A cart's battery tray weighs 285 kg loaded and hangs from the frame by six of these. Above each position is a tapped M12 pad, 50 mm square, facing down. The tray's side rail has an upright outer face 50 mm high, whose lower edge is 158 mm below the pad's face, and the pad's centre is 55 mm outward from that rail face. The tray comes down for battery service, so the bolts are undone from below. Floor joints may double the load. The place is dusty and sometimes damp. With 60 carts a year, 360 are needed.

Pad and rail face stand at right angles, which makes this an L with one bend. Each hanger carries 285 x 9.81 / 6 = 466 N. The bolt is 52 mm from the middle of the upright leg, so the bend sees 24 N m. In a strip 60 mm wide and 6 mm thick that is 67 MPa, or 135 MPa when a floor joint doubles it, which S235 takes.

The foot is 80 mm long and covers the whole pad, with a 13.5 mm hole at 55 mm that a spanner reaches from below. The leg is 148 mm long. It overlaps the rail by 40 mm and stops 10 mm above the rail's lower edge, so there is a ledge for the weld.

The blank is laser-cut and bent once, with a 9 mm inside radius, and painted with the tray.

CAD program (CadQuery, mm):

```python
"""Tray hanger, drawn upside down: the pad's face is z = 0, the rail's face is y = 0, and +z points down on the cart."""

import cadquery as cq

CLEAR = {3: 3.2, 4: 4.5, 5: 5.5, 6: 6.6, 8: 9, 10: 11, 12: 13.5, 16: 17.5}
DECK_T = 8
DECK_H = 475
UNDER = DECK_H - DECK_T
BEAM = (200, 75, 9)
BEAM_LOW = UNDER - BEAM[0]
TRAY_Z = 94
HANGER_W = 60
HANGER_T = 6
HANGER_BEND = 9
HANGER_FOOT = 80
HANGER_BOLT = 55
TRAY_PAD = (50, 15)  # tapped, on the flat outer face of a flange
HANGER_H = BEAM_LOW - TRAY_PAD[1] - TRAY_Z - 10


def angle(section, long):
    """A square-cornered L along x, its heel on that axis; the bend's radii are added below"""
    width, height, wall = section
    return (
        cq.Workplane("YZ")
        .polyline([(0, 0), (width, 0), (width, wall), (wall, wall), (wall, height), (0, height)])
        .close()
        .extrude(long / 2, both=True)
    )


heel = cq.selectors.NearestToPointSelector((0, 0, 0))
root = cq.selectors.NearestToPointSelector((0, HANGER_T, HANGER_T))

hanger = angle((HANGER_FOOT, HANGER_H, HANGER_T), HANGER_W)
hanger = hanger.edges("|X").edges(root).fillet(HANGER_BEND)
hanger = hanger.edges("|X").edges(heel).fillet(HANGER_BEND + HANGER_T)
hanger = hanger.cut(
    cq.Workplane("XY").center(0, HANGER_BOLT).circle(CLEAR[12] / 2).extrude(HANGER_T)
)

result = hanger
```
